Round the front of a robot's deck runs a trim that hides the steel and holds a stop button and a power button, both for 22 mm panel holes, 122 mm either side of the middle and 322 mm above the floor. It follows a body of 1,000 x 680 mm with 135 mm corners, from 296 to 357 mm high, and meets the side trims 350 mm ahead of the robot's middle. It sits on the deck plate at 354 mm, which has M3 threads (ahead, aside) at (482, ±180) and (363, ±322); a mat starting 9 mm inside the outline lies on top, a mast's front stands at 472 mm, and a camera's frame, 123 mm wide with 9.5 mm corners, fills the middle up to 321.5 mm. Yearly need: 200.

A curved band with a lip, at 200 a year, is thermoformed in PC-ABS and routed. The skin is 3 mm, which also brings the lip on the deck plate to exactly 357 mm.

The lip is 27 mm wide. That takes in all four screws and ends 1 mm ahead of the mast. The screws are countersunk M3, so the mat lies flat over them and hides them. The outer edge has an 8 mm radius, and the mat starts about where it ends.

The face leans in 1.2 degrees to leave the tool. Its two 22.5 mm holes are the standard size for the buttons, at the same height on both sides. For the camera's frame there is a notch in the lower edge, 124 mm wide and 26 mm high, with 10 mm corners, half a millimetre clear all round. As it is open below, the rim can be fitted after the camera.

The model, in FreeCAD:

```python
"""Front rim. The front is at -x, and z = 0 is the rim's lower edge, 296 above the floor."""

import math

import FreeCAD as App
import Part
from FreeCAD import Vector

CLEAR = {3: 3.4, 4: 4.5, 5: 5.5, 6: 6.6, 8: 9, 10: 11, 12: 13.5}
SINK = 2.24  # ISO 10642 head, in diameters
LENGTH, WIDTH, CORNER = 1000, 680, 135
SEAM_X, SEAM_GAP = 350, 1
RIM_BOTTOM, RIM_TOP = 296, 357
COVER_T, EDGE_R = 3, 8
DRAFT = 1.2  # the upright covers lean in to leave the forming tool
RIM_FLANGE = 27  # under the mat
BUTTON_Y, BUTTON_Z = 122, 322
BUTTON_HOLE = 22.5  # IEC 60947-5-1 panel hole for 22 mm buttons
NOTCH_W, NOTCH_TOP, NOTCH_R = 124, 322, 10
END_RIM_SCREWS = [(-363, -322), (-482, -180), (-482, 180), (-363, 322)]


def body_outline(out=0, z=0):
    """The body's plan at height z, grown by out."""
    x, y = LENGTH / 2 - CORNER, WIDTH / 2 - CORNER
    corners = [(x, y, 0), (-x, y, 90), (-x, -y, 180), (x, -y, 270)]
    arcs = [Part.makeCircle(CORNER + out, Vector(cx, cy, z), Vector(0, 0, 1), a, a + 90)
            for cx, cy, a in corners]
    edges = []
    for i, arc in enumerate(arcs):
        edges.append(Part.makeLine(arcs[i - 1].Vertexes[-1].Point, arc.Vertexes[0].Point))
        edges.append(arc)
    return Part.Wire(edges)


def body_block(height, inset=0):
    """The rim's outer form, or with an inset the room inside it."""
    top = height - inset
    lean = top * math.tan(math.radians(DRAFT))
    block = Part.makeLoft([body_outline(-inset), body_outline(-inset - lean, top)], True, True)
    top_edges = [e for e in block.Edges if e.BoundBox.ZMin > top - 0.1]
    return block.makeFillet(EDGE_R - inset, top_edges)


def cut_skin(height):
    """Makes the end piece of a band of covers."""
    skin = body_block(height).cut(body_block(height, COVER_T))
    return keep_between_seams(skin)


def keep_between_seams(shape, short=SEAM_GAP / 2):
    """Keeps what lies ahead of the front seams."""
    ahead = Part.makeBox(LENGTH, 2 * WIDTH, LENGTH,
                         Vector(-SEAM_X - short - LENGTH, -WIDTH, -LENGTH / 2))
    return shape.common(ahead)


def countersinks(points, size, z):
    """Holes for ISO 10642 screws in the face at z."""
    head_r = SINK * size / 2
    holes = []
    for x, y in points:
        holes.append(Part.makeCylinder(CLEAR[size] / 2, z, Vector(x, y, 0)))
        holes.append(Part.makeCone(0, head_r, head_r, Vector(x, y, z - head_r)))
    return holes


def button_hole(y):
    """The hole for a stop button in the front."""
    return Part.makeCylinder(BUTTON_HOLE / 2, 3 * COVER_T,
                             Vector(-LENGTH / 2, y, BUTTON_Z - RIM_BOTTOM), Vector(1, 0, 0))


RIM_H = RIM_TOP - RIM_BOTTOM


def make_rear_rim():
    rim = cut_skin(RIM_H)
    rim = rim.cut(Part.Face(body_outline(-RIM_FLANGE)).extrude(Vector(0, 0, RIM_H)))
    for hole in countersinks(END_RIM_SCREWS, 3, RIM_H):
        rim = rim.cut(hole)
    return rim.cut(button_hole(-BUTTON_Y))  # a stop button at each end


notch_h = NOTCH_TOP - RIM_BOTTOM
notch = Part.makeBox(3 * COVER_T, NOTCH_W, 2 * notch_h,
                     Vector(-LENGTH / 2, -NOTCH_W / 2, -notch_h))
notch = notch.makeFillet(NOTCH_R, [e for e in notch.Edges if e.BoundBox.XLength > 1])

rim = make_rear_rim().cut(notch).cut(button_hole(BUTTON_Y))

result = rim.removeSplitter()
Part.show(result)
```
